This shelf carries a robot's electrics and a 26 kg battery, 254 mm wide, along its middle. From its centre, in mm: the battery lies from x -363 to 207; the surrounding wall is 1050 x 700 inside, corners R35; keel walls support it at y ±135; 40 mm posts pass at (±335, ±155). Scanner hoods, 84 across, pass at ±(474, 299), with M5 fixings at ±(451, 234) and ±(409, 276). M4 fixings: (-195±106, -252), (-195±101, 245), (-410±36, 240), (425±51, -90), (425±56, -250), (425±56, 150), (115±167, ±257). A board needs M3 at (415±35, 40±25). A driver reaches screws below at x -400, -200, 110, 230, 400 with y ±334.5, and at (±509.5, ±220). M6 tips pass at (-480, ±134). Motor and charging leads rise near x 290, inside the keel. 100 a year, indoors.

Everything here is a hole in a plate, so I laser-cut it from 3 mm S235, which also welds to keel, posts and wall.

Two windows, 200 mm wide, lie under the battery. That leaves 27 mm of plate under each of its edges, close to the keel walls at 135. The two save about 2 kg; a third, behind the battery, lets the leads up.

The post holes are 42 by 43 mm. The extra width across takes up the play of a bent keel. Lengthwise the holes are centred on x ±335, which gives 1 mm at each face: with their outer edges right on the posts' outer faces, at x ±355, posts that stand slightly wide would keep the shelf from going down over them. Scanner holes of 85 mm leave 8.5 mm of plate to the edge.

3 mm is thin for M4 and M5 threads that will be undone in service, so those places get 5.4 and 6.4 mm holes for clinch nuts. The light board's M3 threads are cut in the plate. Drivers pass through 10 mm holes and the M6 tips through 8 mm ones.

CAD program (FreeCAD, mm):

```python
"""Shelf."""

import FreeCAD as App
import Part
from FreeCAD import Vector

LENGTH, WIDTH, CORNER = 1060, 710, 40
END, SIDE = LENGTH / 2, WIDTH / 2
COVER_T = 2
BELT_T = 3
PANEL_T = 1.5
KEEL_Y = 135
SHELF_T = 3
BELT_IN = COVER_T + BELT_T
POST = 40
POST_X = 335
POST_Y = KEEL_Y + 20
SHELF_WINDOWS = [(x0, x1, -100, 100) for x0, x1 in ((-300, -60), (-40, 180), (240, 335))]
BAY_X, BAY_Y, BAY_MIDDLE = 427, 257, 115  # the bays for the electrics, at the ends and along the sides
SCANNER_AT, SCANNER_HOOD, SCANNER_EARS = (474, 299), 84, [(-62, -30), (-62, 30)]
BRACKET_HOLE = 19
SIDE_BRACKETS, END_BRACKETS = {"front": [-400], "middle": [-200, 110], "rear": [230, 400]}, (-220, 220)
UNITS = {"Computer": ((-195, -252), (200, 150, 60), "fanless navigation computer 24 V 40 W with gyroscope", 1900),
         "Router": ((BAY_X - 2, -90), (90, 110, 40), "wireless router 24 V 6 W", 350),
         "Wheel driver": ((-195, 245), (190, 120, 50), "two-channel servo driver 48 V 2 x 30 A with 24 V logic supply, safe torque off, brake outputs and release input", 1100),
         "Converter": ((BAY_X - 2, -250), (100, 130, 40), "DC-DC converter 48 V to 24 V 300 W", 650),
         "Charge diode": ((BAY_X - 2, 150), (100, 60, 36), "ideal diode module 60 V 30 A with two inputs and a 32 A fuse", 300),
         "Loudspeaker": ((-410, 240), (60, 60, 36), "loudspeaker 24 V 5 W", 150)}
RAIL_L, POWER_RAIL, SAFETY_RAIL = 350, (BAY_MIDDLE, BAY_Y), (BAY_MIDDLE, -BAY_Y)  # EN 60715 top-hat rail 35 x 7.5
BATTERY = (570, 254, 98)
BATTERY_STOP = (-480, BATTERY[1] / 2 + 7)
IO_HOLES = (70, 50)
IO_AT = (BAY_X - 12, 40)
CLINCH = {4: (5.4, 7.9, 2), 5: (6.4, 8.7, 2), 6: (8.7, 11, 4)}  # self-clinching nuts: hole, body, height


def grid(length, width, at=(0, 0)):
    return [(at[0] + i * length / 2, at[1] + j * width / 2) for i in (-1, 1) for j in (-1, 1)]


def rounds(d, low, high, spots=((0, 0),)):
    return [Part.makeCylinder(d / 2, high - low, Vector(x, y, low)) for x, y in spots]


def blocks(length, width, low, high, spots=((0, 0),), radius=0):
    shapes = []
    for x, y in spots:
        block = Part.makeBox(length, width, high - low, Vector(x - length / 2, y - width / 2, low))
        if radius:
            upright = [e for e in block.Edges if e.BoundBox.ZLength > (high - low) / 2]
            block = block.makeFillet(radius, upright)
        shapes.append(block)
    return shapes


def plan(inset, low, high):
    """The body's outline, drawn in by inset."""
    return blocks(LENGTH - 2 * inset, WIDTH - 2 * inset, low, high, radius=CORNER - inset)[0]


def battery_stops():
    return [(BATTERY_STOP[0], way * BATTERY_STOP[1]) for way in (-1, 1)]


def frame_windows(windows, t):
    shapes = []
    for x0, x1, y0, y1 in windows:
        shapes += blocks(x1 - x0, y1 - y0, 0, t, [((x0 + x1) / 2, (y0 + y1) / 2)], radius=15)
    return shapes


def seat_at(x, y, angle):
    return App.Placement(Vector(x, y, 0), App.Rotation(Vector(0, 0, 1), angle))


def bracket_seats(panel):
    """Where the brackets of a skirt panel sit: on its inner face, x along it, y inward."""
    y, x = SIDE - PANEL_T, END - PANEL_T
    seats = [seat_at(at, way * y, 180 * (way > 0)) for at in SIDE_BRACKETS[panel] for way in (-1, 1)]
    way = {"front": -1, "middle": 0, "rear": 1}[panel]
    return seats + [seat_at(way * x, at, 90 * way) for at in END_BRACKETS if way]


def skirt_screws():
    return [tuple(seat.multVec(Vector(0, BRACKET_HOLE, 0)))[:2] for panel in SIDE_BRACKETS for seat in bracket_seats(panel)]


def scanner_seats():
    x, y = SCANNER_AT
    return [seat_at(-x, -y, 225), seat_at(x, y, 45)]


def unit_bolts(name):
    (x, y), (length, *_), *_ = UNITS[name]
    return [(x + way * (length / 2 + 6), y) for way in (-1, 1)]


def rail_bolts(at):
    return [(at[0] + way * (RAIL_L / 2 - 8), at[1]) for way in (-1, 1)]


def shelf_nuts():
    """The places of the clinch nuts, by thread."""
    return {4: [p for name in UNITS for p in unit_bolts(name)] + rail_bolts(POWER_RAIL) + rail_bolts(SAFETY_RAIL),
            5: [tuple(seat.multVec(Vector(*ear, 0)))[:2] for seat in scanner_seats() for ear in SCANNER_EARS]}


part = plan(BELT_IN, 0, SHELF_T)
cuts = frame_windows(SHELF_WINDOWS, SHELF_T)
cuts += blocks(POST + 2, POST + 3, 0, SHELF_T, grid(2 * POST_X, 2 * POST_Y))  # lengthwise, 1 mm at each face for posts that stand wide; across, the holes take up the play of the bent keel
cuts += rounds(10, 0, SHELF_T, skirt_screws())  # for a driver
cuts += rounds(8, 0, SHELF_T, battery_stops())
cuts += rounds(SCANNER_HOOD + 1, 0, SHELF_T, [tuple(seat.Base)[:2] for seat in scanner_seats()])
for d, spots in shelf_nuts().items():
    cuts += rounds(CLINCH[d][0], 0, SHELF_T, spots)
cuts += rounds(3, 0, SHELF_T, grid(*IO_HOLES, IO_AT))

result = part.cut(cuts)
Part.show(result)
```
